The sprayer of a window cleaning robot must be fed from its tank however the robot hangs, down to the last water at either end. Design the piece that brings the water to it.

Heights are from the sump's floor and point away from the glass, so on a window they lie level, and any side or end of the tank can be down. The sump is 22 mm wide at the top and 21.6 mm at its floor. At 23 mm it opens into a flat tank, 85 mm long and 27.3 mm wide inside, with corners of 3.5 mm radius. It lies halfway along one long side of the tank, and its back wall runs on into that side. A rib round the tank's floor ends at 24 mm, and the roof is at 29.1 mm. About 10.5 mm up, an 8 mm round felt plug comes through the sump's front wall and hands the water on to the sprayer. Its end stops about 2.7 mm from the sump's back wall and must stay in firm contact with your piece. The plug slants by 8°, so this gap runs from 2.1 mm at its lower edge to 3.3 mm at its upper.

There are two tanks in a robot, so 120,000 pieces a year.

Felt lifts water by itself in any attitude and has nothing to prime or wear. A flat shape can be cut from the roll in one stroke, which is cheap at this number.

The shape is a T. Its bar is 131 mm long. It lies along the sump's side of the tank, and its ends bend round the corners and run along the end walls to the opposite side. It is 5.1 mm high and fits between the rib's top and the roof. The stem is 21.5 mm wide, nearly the full width of the sump, and the whole piece is 29.1 mm high: it stands on the sump's floor and meets the roof, so it can't wander.

A straight bar wouldn't feed the sprayer however the robot hangs. At 76 mm it would end 4.5 mm from each end wall and miss the last water that gathers there. With the opposite side down it would lose the water once less than 24 mm stands there, of the tank's 27.3 mm. The bent ends reach the lowest water in every attitude. From the sump's middle, the middle of the felt's thickness runs 39 mm along the side, 3.1 mm round the corner and 23.8 mm along the end wall, which makes 65.9 mm. Half the bar is 65.5 mm, so its ends touch the rounding of the far corners, 0.4 mm from the opposite side. The piece is still cut flat in one stroke, and is laid in the upturned tank before the floor goes on.

The felt is 3 mm thick, for a gap of about 2.7 mm behind the plug. The plug therefore presses it against the back wall with the lower four fifths of its slanting end, and the water finds an unbroken path.

The model, in build123d, flat as the piece is cut:

```python
"""Wick. A T of felt that brings the tank's water to the sprayer, drawn flat, as it is cut. Its x runs along the tank, its y away from the glass; the sump's floor lies at y = 19.5."""

from build123d import *

THIN = 1.5
TANK_Z = 41
TANK_SHOULDER = 50.1
SUMP_W = 25
SUMP_Z = 18
WICK_T = 3
WICK_L = 131  # the ends bend round the tank's corners and run along its end walls to the opposite side
WICK_W = SUMP_W - 3.5

with BuildPart() as wick:
    with BuildSketch():
        with Locations((0, TANK_SHOULDER - THIN)):
            Rectangle(WICK_L, TANK_SHOULDER - TANK_Z - 2 * THIN - 1, align=(Align.CENTER, Align.MAX))
            Rectangle(WICK_W, TANK_SHOULDER - SUMP_Z - 2 * THIN, align=(Align.CENTER, Align.MAX))
    extrude(amount=WICK_T)

result = wick.part
```
